Design the piece that carries a round satellite receiver with a built-in compass on top of a quadcopter's mast. The mast is an upright tube, 12 mm outside, and its top end is the datum. The receiver is 62 mm across, weighs 35 g, has a flat base and is stuck on with adhesive tape. Its 3 mm lead drops straight down past the base, 30 mm from the mast's axis. Careless crews may knock the receiver sideways with 50 N, about 13 mm above the mast's end, and the aircraft works in rain. No magnetic material may be used. We need 100 a year.

A compass directly above rules out steel, and 100 a year doesn't pay for a mould, so the seat is printed in PA12.

It is a disc on a socket. The disc is 54 mm across, which backs the whole flat of the receiver's base, about 2,100 mm², and still clears the lead by 1.5 mm. A full 62 mm would foul it. The top is flat. Underneath, the disc tapers from 5 mm thick at the socket to 2 mm at the rim, as the bending falls off outwards.

The socket grips 10 mm of the mast in a 12.3 mm bore, which leaves room for glue, and has a lead-in at its mouth. Its wall is 1.55 mm. A knock of 50 N at 13 mm makes 0.65 N m, or 3 MPa in that ring. The mast's end butts against the disc, which sets the height.

The part in CadQuery (millimetres):

```python
"""Puck seat."""

import cadquery as cq

LEAD_IN = 0.5
PRINT_PLAY = 0.3
MAST_D = 12
SEAT_D = 54
SEAT_T = 5
SEAT_SOCKET = 10

bore, r = (MAST_D + PRINT_PLAY) / 2, MAST_D / 2 + 1.7

result = (
    cq.Workplane("XZ")
    .polyline([
        (0, 0),
        (bore, 0),
        (bore, LEAD_IN - SEAT_SOCKET),
        (bore + LEAD_IN, -SEAT_SOCKET),
        (r, -SEAT_SOCKET),
        (r, 0),
        (SEAT_D / 2, SEAT_T - 2),
        (SEAT_D / 2, SEAT_T),
        (0, SEAT_T),
    ])
    .close()
    .revolve(360, (0, 0), (0, 1))
)
```
